- Four-blade propeller for a small ducted thruster: 20 N at 3,600 rpm with the boat held, for 0.21 N m; 15 N astern.
- Ahead, it turns clockwise seen from the nut, and pushes toward the motor.
- Datum: the hub's seat on the motor's adapter.
- Driver on the adapter: 9 mm across, flats 6.5 mm apart, 3 mm high, with a 5 mm stud through it. The stud's thread runs from 9 to 19 mm.
- The nut is 15.6 mm across at its base, threaded 9 mm deep, and clamps with 600 N.
- It goes in through a duct mouth of 62 mm bore.
- Weed, gravel and knocks are normal; it is a spare part, changed at the bank.
- 500 a year; one mould is budgeted.

Twisted blades that must all match are work for a mould, and polycarbonate takes knocks from gravel. The diameter is 60 mm, which clears the duct's mouth by 1 mm a side. Pitch grows from 57 mm at the hub to 71 mm at the tip. The helical face points to the nut and does the pushing; the back is arched.

Each blade carries about 5.6 N near 21 mm radius. At 8 mm the section is about 12 × 2.2 mm, and 5.6 × 13 / 5 mm³ gives 15 MPa, low for this plastic. The edges keep 0.8 mm, measured along the axis, so that the melt fills them, and the roots have 0.6 mm fillets.

The mould opens along the axis, and the hub is straight outside. A taper of 1.5° both ways from its middle would lock it in the mould: the blades' roots cross the middle, from about 1.5 mm high at the leading edge to 9.5 mm at the trailing edge, so each half would have steel caught behind the hub's widest line, by up to 0.1 mm. The straight wall slides at most 10 mm along the steel, which is polished along the pull. It needs no draft, like the teeth of moulded gears: the plastic shrinks by about 0.6%, which draws the hub up to 0.04 mm off the steel. The bore and the pocket shrink onto their pin, so they do taper, by 0.75° and 1.5° a side. The hub is 11.5 mm long, which puts the nut fully on the thread. Its pocket is 0.3 mm deeper than the driver, so the clamping lands on the hub's face: 600 N on 76 mm², under 8 MPa.

The part in build123d (millimetres):

```python
"""Propeller. Ogival blades: a helical pressure face toward the nut and an arched back toward the motor."""

import math
from build123d import *

DRIVER_D, DRIVER_FLATS, DRIVER_H, DRIVER_PLAY = 9, 6.5, 3, 0.3  # two flats drive the hub
STUD_D = 5
BLADES, HUB_D, HUB_L, HUB_DRAFT = 4, 13, 11.5, 1.5  # draft of the pocket, and half of it in the bore
BLADE_LAND = 0.8  # the blades' edges are thick enough for the melt to fill
HUB_BORE, BLADE_ROOT_R = STUD_D + 0.2, 0.6
BLADE_TIP_R, TIP_PITCH, ROOT_PITCH = 30, 71, 57  # a screw of 66 mm pitch at 0.7 of the radius
BLADE_HEIGHT, BLADE_RAKE = 7.1, 1  # height of the face on the blade's own X, and its rise toward the tip
BLADE_ROWS = [
    (4, 1.5, -2.8, 4.0),
    (8, 1.6, -7.0, 3.1),
    (12, 2.0, -10.5, 2.5),
    (16, 2.8, -12.7, 2.1),
    (20, 3.9, -13.1, 1.8),
    (24, 4.8, -11.7, 1.7),
    (27, 5.2, -8.5, 1.6),
    (29, 4.2, -4.3, 1.4),
    (29.9, 2.4, -0.6, 1.2),
]
ON_BASE = (Align.CENTER, Align.CENTER, Align.MIN)


def driver_outline(play=0):
    with BuildSketch() as outline:
        Circle((DRIVER_D + play) / 2)
        Rectangle(2 * DRIVER_D, DRIVER_FLATS + play, mode=Mode.INTERSECT)
    return outline.sketch


def blade_line(distance, trail, lead):
    """Trailing edge, middle and leading edge of a blade's section, across and high, on the surface of the screw."""
    points = []
    for across in (trail, (trail + lead) / 2, lead):
        radius = math.hypot(distance, across)
        pitch = ROOT_PITCH + (TIP_PITCH - ROOT_PITCH) * (radius - HUB_D / 2) / (BLADE_TIP_R - HUB_D / 2)
        points.append(Vector(across, BLADE_HEIGHT + BLADE_RAKE * radius / BLADE_TIP_R + pitch * math.atan2(across, distance) / math.tau))
    return points


with BuildPart() as blade:
    for distance, trail_y, lead_y, thickness in BLADE_ROWS:
        (trail, middle, lead), land = blade_line(distance, trail_y, lead_y), Vector(0, BLADE_LAND / 2)
        with BuildSketch(Plane.YZ.offset(distance)):
            with BuildLine():
                Line(trail - land, trail + land)
                Spline(trail + land, middle + land, lead + land)
                Line(lead + land, lead - land)
                Spline(lead - land, middle + land - (0, thickness), trail - land)
            make_face()
    loft()
taper = HUB_L / 2 * math.tan(math.radians(HUB_DRAFT))
with BuildPart() as propeller:
    # Straight outside, so that neither half of the mould is caught where the parting line climbs along the blades
    Cylinder(HUB_D / 2, HUB_L, align=ON_BASE)
    with PolarLocations(0, BLADES):
        add(blade.part)
    fillet(propeller.edges(Select.NEW), BLADE_ROOT_R)
    Cone(HUB_BORE / 2 + taper, HUB_BORE / 2, HUB_L, align=ON_BASE, mode=Mode.SUBTRACT)
    # Pocket for the adapter's driver
    extrude(driver_outline(DRIVER_PLAY), DRIVER_H + DRIVER_PLAY, taper=HUB_DRAFT, mode=Mode.SUBTRACT)

result = propeller.part
```
